Please design the plug that closes the end of a drone's arm tube around its leads. Water must not pass along the tube, and the leads must not creep through when the coil behind them is stretched and released. Each aircraft has twelve such ends, so we need 1,440 a year.

The tube has a 33 mm bore. Its end butts on a metal shoulder, beyond which a 29 mm bore goes on for at least 3 mm. Inside the tube, only the first 8 mm are free, because a drain hole follows that must stay open.

Three leads pass through, parallel to the axis. Two power leads of 4.2 mm lie 3.6 mm to each side and 1.5 mm below the axis. One signal lead of 2.2 mm lies 4 mm above it. The plug is pushed in by hand. It meets rain, crop chemicals and air of 40 °C.

Two bores and three leads have to be sealed at once, by hand and without glue. Moulded EPDM stretches enough for that and stands water and weather.

Each sealing diameter is oversize: 33.6 mm in the tube's 33 mm bore, and 29.6 mm for a 3 mm nose in the 29 mm bore beyond. The step between them rests on the metal shoulder and sets the depth.

The lead holes are 0.3 mm under size, at 3.9 and 1.9 mm. They run through a central boss of 16 mm, 8 mm long with the nose, for grip along the lead. A ring groove, 5 mm deep, separates this boss from the outer rim. The rim can then give as it enters the tube, without squeezing the holes out of place. Chamfers of 1 mm on rim and nose lead it in.

The model, in FreeCAD:

```python
"""Cable bush. Plugs a tube's end, seals the way behind it, and grips the three leads. Drawn free; z points into the tube, from its end, and -x points up."""

import FreeCAD as App
import Part
from FreeCAD import Vector

GASKET_SQUEEZE = 0.3  # gaskets are drawn free, this far into what presses them
TUBE_D, TUBE_WALL = 35, 1
POWER_LEAD_D, SIGNAL_LEAD_D, LEAD_GRIP = 4.2, 2.2, 0.3
ARM_LEADS = [(3.6, -1.5, POWER_LEAD_D), (-3.6, -1.5, POWER_LEAD_D), (0, 4, SIGNAL_LEAD_D)]  # (to the side, above the tube's axis, diameter) of plus, minus and signal
CABLE_BUSH_RIM, CABLE_BUSH_NOSE, CABLE_BUSH_WALL, CABLE_BUSH_BOSS = 5, 3, 2, 16
CABLE_BORE = 29


def half_section(points):
    """The face that is revolved about z, from (r, z) corners."""
    corners = [Vector(r, 0, z) for r, z in points]
    return Part.Face(Part.makePolygon(corners + corners[:1]))


rim, nose = TUBE_D / 2 - TUBE_WALL + GASKET_SQUEEZE, CABLE_BORE / 2 + GASKET_SQUEEZE
inner, boss = nose - CABLE_BUSH_WALL, CABLE_BUSH_BOSS / 2
bush = half_section([(0, -CABLE_BUSH_NOSE), (nose - 1, -CABLE_BUSH_NOSE), (nose, 1 - CABLE_BUSH_NOSE), (nose, 0), (rim, 0), (rim, CABLE_BUSH_RIM - 1), (rim - 1, CABLE_BUSH_RIM),
                     (inner + 1.5, CABLE_BUSH_RIM), (inner, 0), (boss + 0.3, 0), (boss, CABLE_BUSH_RIM), (0, CABLE_BUSH_RIM)]).revolve(Vector(0, 0, 0), Vector(0, 0, 1), 360)
for y, z, d in ARM_LEADS:
    bush = bush.cut(Part.makeCylinder((d - LEAD_GRIP) / 2, CABLE_BUSH_NOSE + CABLE_BUSH_RIM + 2, Vector(-z, y, -CABLE_BUSH_NOSE - 1)))

result = bush
Part.show(result)
```
